- Role: holds the bearings of an arm's turning spindle, at the shoulder's swing and at the upper arm's twist.
- Datum: the top face of the plate that it stands on, on the spindle's axis.
- Plate: a 36 H7 recess, 2 mm deep, whose floor carries the lower bearing; four M4 threads on a 44 mm circle in 6 mm of metal.
- Bearings: two 6804 (20 × 32 × 7 mm), with a 17 mm spacer between their outer rings.
- The spindle leaves upward with a 23 mm stalk. Screw heads under its flange turn at 37.8 mm above the plate.
- Other screw heads on the plate leave a radius of 30 mm.
- Worst load: 30 N m across the axis, 67 N along it.
- Annual need: 80.

Tilting is the real load, so the bearings should stand apart. With the spacer their centres are 24 mm apart, and 30 N m becomes 1,250 N at each. Both sit in one 31.99 mm bore that is turned in a single setting, so they line up.

The stack is 31 mm long. It is held between the recess's floor and a 2 mm lip at the housing's top, whose 29.5 mm hole clears the stalk. A 35.96 mm spigot centres the housing. It is 1.8 mm long, 0.2 short of the floor, so the foot seats on the plate.

Outside I make it 56 mm across and 31 mm high, inside both room limits. Four M4 screws sit in 6 mm wells, with 1.7 mm of wall left on either side. The most loaded one pulls about 370 N.

It is turned from 6061-T6 bar, counterbored and anodised black, with the bore masked. A coat of 10 to 20 µm would narrow the bore by as much, and double or triple the bearings' 0.01 mm interference.

The model, in build123d:

```python
"""Spindle housing."""

import math
from build123d import *

CLEAR = {3: 3.4, 4: 4.5, 5: 5.5, 6: 6.6, 8: 9}
HEAD_ROOM = {3: 6.5, 4: 8.5, 5: 10.5, 6: 11}
LEAD_IN = 0.4
SLIP, TIGHT = 0.02, 0.01  # play a side of a pilot; interference of a bearing's rings
FAR = 400
PLATE_BORE = 29.5
RECESS_D = 36
HOUSING_SPIGOT_L = 1.8
SPINDLE_BEARING = (20, 32, 7)  # 6804
HOUSING_D, HOUSING_H, HOUSING_LIP, HOUSING_PCD = 56, 31, 2, 44


def rounded_outline(corners, radius, z=0):
    """A closed outline with a radius, or one of a list, at every corner."""
    points, arcs = [Vector(x, y, z) for x, y in corners], []
    radii = radius if isinstance(radius, list) else [radius] * len(points)
    for a, b, c, r in zip(points[-1:] + points[:-1], points, points[1:] + points[:1], radii):
        u, v = (a - b).normalized(), (c - b).normalized()
        half = math.radians(u.get_angle(v)) / 2
        arcs.append((b + u * (r / math.tan(half)), b + (u + v).normalized() * (r / math.sin(half) - r), b + v * (r / math.tan(half))) if r else (b, b, b))
    edges = []
    for arc, following, r in zip(arcs, arcs[1:] + arcs[:1], radii):
        if r:
            edges.append(Edge.make_three_point_arc(*arc))
        edges.append(Edge.make_line(arc[2], following[0]))
    return Wire(edges)


def outline(corners, radius=0):
    face = Face(rounded_outline(corners, radius))
    return face if face.normal_at().Z > 0 else -face


def peg(at, way, d, length):
    return Solid.make_cylinder(d / 2, length, Plane(at, z_dir=way))


def on_circle(d, start=45, count=4):
    return [(d / 2 * math.cos(a := math.radians(start + 360 / count * k)), d / 2 * math.sin(a)) for k in range(count)]


def holes(plane, points, d, depth=FAR):
    """Plain holes into the part being built, from the plane against its normal."""
    add([peg(plane.from_local_coords(p), -plane.z_dir, d, depth) for p in points], mode=Mode.SUBTRACT)


def counterbored(plane, points, size, deep, depth=FAR):
    holes(plane, points, CLEAR[size], depth)
    holes(plane, points, HEAD_ROOM[size], deep)


def face_z(z, way=1):
    """A face across z; its coordinates are x, y when way is 1, and x, -y when it is -1."""
    return Plane((0, 0, z), x_dir=(1, 0, 0), z_dir=(0, 0, way))


def nose(r, z, way, chamfer=LEAD_IN):
    """The chamfered end of a diameter at z; way points off the piece."""
    return [(r - chamfer, z), (r, z - way * chamfer)]


def turned(profile):
    """Revolves (radius, z) points about z."""
    return Solid.revolve(Plane.XZ * outline(profile), 360, Axis.Z)


SEAT_R, SEAT_TOP_Z, HOUSING_WELL = (SPINDLE_BEARING[1] - TIGHT) / 2, HOUSING_H - HOUSING_LIP, 6
HOUSING_END, HOUSING_SPIGOT_R = -HOUSING_SPIGOT_L, RECESS_D / 2 - SLIP
HOUSING_BORE = [(SEAT_R + LEAD_IN, HOUSING_END), (SEAT_R, HOUSING_END + LEAD_IN), (SEAT_R, SEAT_TOP_Z), (PLATE_BORE / 2, SEAT_TOP_Z), (PLATE_BORE / 2, HOUSING_H)]  # two 6804 bearings
HOUSING_FOOT = [*nose(HOUSING_SPIGOT_R, HOUSING_END, -1), (HOUSING_SPIGOT_R, 0), *nose(HOUSING_D / 2, 0, -1)]
HOUSING_TOP = nose(HOUSING_D / 2, HOUSING_H, 1, 1)

with BuildPart() as housing:
    add(turned([*HOUSING_FOOT, *HOUSING_TOP[::-1], *HOUSING_BORE[::-1]]))
    counterbored(face_z(HOUSING_H), on_circle(HOUSING_PCD, 0), 4, HOUSING_WELL)

result = housing.part
```
